A horizontal boom on a serving robot holds the shuttle out over the racket's path. It is bolted to an upright at its rear end and needs a prop. A light tie further forward also steadies it, but size the prop as if that tie were loose.

Take the prop's lower bolt as datum, an M4 through the upright. The upper bolt, also M4, goes through the boom 242.5 mm forward and 252 mm up. The boom is bolted to the side of the upright away from the prop, so a spacer 10 mm across and 15 mm long sits on the upper bolt between boom and prop. With it, both mounting faces lie in one vertical plane, and the prop lies flat against them. There is free space on its outer side.

The worst load is a hand leaning on the shuttle holder with 20 N while loading. The holder is 892 mm ahead of the boom's rear bolt, which is directly above the datum. Two a year, and light, since it sits high up.

The bolts are √(242.5² + 252²) = 349.7 mm apart. The prop meets the boom at about 46°, so it acts 175 mm from the boom's rear bolt. A 20 N push at the holder loads it with 20 × 892/175 = 102 N in compression.

I use 15 x 15 x 1 mm tube of 6063-T6. Over this length it would buckle only at about 10 kN, so strength is no issue. The flat sides seat squarely on both mounting faces, and the tube weighs about 55 g.

It is sawn square at 369.7 mm, 10 mm beyond each bolt, which needs no mitres. The holes are 4.5 mm through both walls, drilled in a jig to keep their distance. One wall is opened to 6.1 mm at each, so a crush sleeve can back the bolt; the 1 mm wall would otherwise cave in. The tube is painted black.

The part in build123d (millimetres):

```python
"""Boom stay."""

import math
from build123d import *

X, Y, Z = Vector(1, 0, 0), Vector(0, 1, 0), Vector(0, 0, 1)
SIDES = (-1, 1)


def sin(degrees):
    return math.sin(math.radians(degrees))


def cos(degrees):
    return math.cos(math.radians(degrees))


def corners(x, y):
    """The four corners of a hole pattern about the origin."""
    return [(-x, -y), (x, -y), (x, y), (-x, y)]


TUBE = 20
MAST, MAST_WALL = 15, 1
CLEAR = {2: 2.4, 3: 3.4, 4: 4.5, 5: 5.5}
OVERHANG = 10  # a tube's end beyond its last bolt
CRUSH_TUBE = {4: (6, 0.8), 5: (8, 1.2)}  # outside and wall of the crush sleeves for M4 and M5
CRUSH_HOLE = {d: outside + 0.1 for d, (outside, _) in CRUSH_TUBE.items()}
WHEEL_CIRCLE = 440
MODULES = [(0, -WHEEL_CIRCLE), *[(s * WHEEL_CIRCLE * cos(30), WHEEL_CIRCLE * sin(30)) for s in SIDES]]
MODULE_X, MODULE_Y = MODULES[2]
MODULE_BOLTS = corners(45, 85)
REAR_BAR_Y = [MODULE_Y + s * MODULE_BOLTS[2][1] for s in SIDES]
SHORT_MAST_Y = REAR_BAR_Y[1] - (TUBE - MAST) / 2
BOOM_Z = 1020
STAY = [(SHORT_MAST_Y, 768), (60, BOOM_Z)]
WAYS = {"X": X, "Y": Y, "Z": Z}


def drill(at, way, d, depth):
    """A flat-ended hole in the piece that is being built."""
    add(Solid.make_cylinder(d / 2, depth, Plane(at, z_dir=way)), mode=Mode.SUBTRACT)


def side_of(way):
    return WAYS[way[-1]] * (-1 if way[0] == "-" else 1)


def drill_square(size, drilled):
    """A hole is (x, way, d), and its y if that isn't 0: "Y" and "Z" go right through, "+Y" or "-Z" through that wall only."""
    for x, way, d, *y in drilled:
        drill(Vector(x, sum(y)) + side_of(way) * size / 2, -side_of(way), d, size if len(way) == 1 else size / 2)


def square(size, wall, start, end, drilled=(), mitres=(0, 0)):
    """Square tube (or bar, with no wall) along x."""
    with BuildPart() as part:
        with BuildSketch(Plane.YZ.offset(start - size)):
            Rectangle(size, size)
            if wall:
                Rectangle(size - 2 * wall, size - 2 * wall, mode=Mode.SUBTRACT)
        extrude(amount=end - start + 2 * size)
        split(bisect_by=Plane((start, 0, 0), z_dir=(cos(mitres[0]), -sin(mitres[0]), 0)), keep=Keep.TOP)
        split(bisect_by=Plane((end, 0, 0), z_dir=(cos(mitres[1]), -sin(mitres[1]), 0)), keep=Keep.BOTTOM)
        drill_square(size, drilled)
    return part.part


def sleeved(places, side, size=4, *y):
    """Bolt holes through a tube; the wall on that side is opened for a crush sleeve."""
    return [hole for x in places for hole in ((x, side[-1], CLEAR[size], *y), (x, side, CRUSH_HOLE[size], *y))]


def brace(ends):
    length = math.dist(*ends)
    return MAST, MAST_WALL, -OVERHANG, length + OVERHANG, sleeved((0, length), "-Z")


result = square(*brace(STAY))
```
